Three of these hold a 2 mm plate with two optical switches, its near face 116.5 mm behind the rear face of a base plate. Each stands in a seat 8.1 mm across and 1 mm deep in the base plate, where an M5 screw reaches 10 mm into it, and an M4 screw enters 8 mm from the other end. They stand 52.3 mm from a shaft that carries an 86 mm disc, and a 10 N knock during service should move the switches by no more than 0.2 mm. Clean-room air; 600 a year.

Drawn 6061 bar of 8 mm already has the right diameter. Each piece is only faced to 117.5 mm, which includes the 1 mm in the seat, and tapped 12 mm deep at both ends. Black anodising follows.

The seat locates the foot, so the screw's clearance doesn't shift the switches. An M5 thread leaves 1.5 mm of wall, about the least I'd accept, and the disc stays 5 mm away.

For stiffness I take the three as plain cantilevers: 10 × 116.5³ / (3 × 3 × 69,000 × 201) = 0.13 mm, inside the limit.

The model, in CadQuery:

```python
"""Standoff. z = 0 is the foot with the M5 thread, on the seat's floor, 1 mm inside the base plate's rear face; z rises toward the switches.

SENSOR_PLATE_Y is measured from the base plate's front face.
"""

import math
import cadquery as cq

EDGE = 0.3  # broken edge
DRILL_POINT = 140
PITCH = {3: 0.5, 4: 0.7, 5: 0.8, 10: 1.5}
TAP_DRILL = {3: 2.5, 4: 3.3, 5: 4.2, 10: 8.5}
PLATE_T = 8
STANDOFF_D = 8
STANDOFF_SEAT = 1
STANDOFF_TAP = 12
SENSOR_PLATE_Y = 124.5


def drill_depth(thread, depth):
    """A blind tapped hole is drilled two pitches deeper than its thread."""
    return depth + 2 * PITCH[thread]


def point_length(d):
    return d / 2 / math.tan(math.radians(DRILL_POINT / 2))


STANDOFF_L = SENSOR_PLATE_Y - PLATE_T + STANDOFF_SEAT


def tapped_hole(thread, depth):
    """A blind tapped hole, from z = 0 down."""
    d = TAP_DRILL[thread]
    drilled = drill_depth(thread, depth)
    return (
        cq.Workplane("XZ")
        .polyline([
            (0, 0),
            (thread / 2 + EDGE, 0),
            (thread / 2, -EDGE),
            (thread / 2, -depth),
            (d / 2, -depth),
            (d / 2, -drilled),
            (0, -drilled - point_length(d)),
        ])
        .close()
        .revolve(360, (0, 0, 0), (0, 1, 0))
    )


standoff = (
    cq.Workplane("XY")
    .circle(STANDOFF_D / 2)
    .extrude(STANDOFF_L)
    .faces("<Z or >Z")
    .edges()
    .chamfer(EDGE)
    .cut(tapped_hole(5, STANDOFF_TAP).rotate((0, 0, 0), (1, 0, 0), 180))
    .cut(tapped_hole(4, STANDOFF_TAP).translate((0, 0, STANDOFF_L)))
)

result = standoff
```
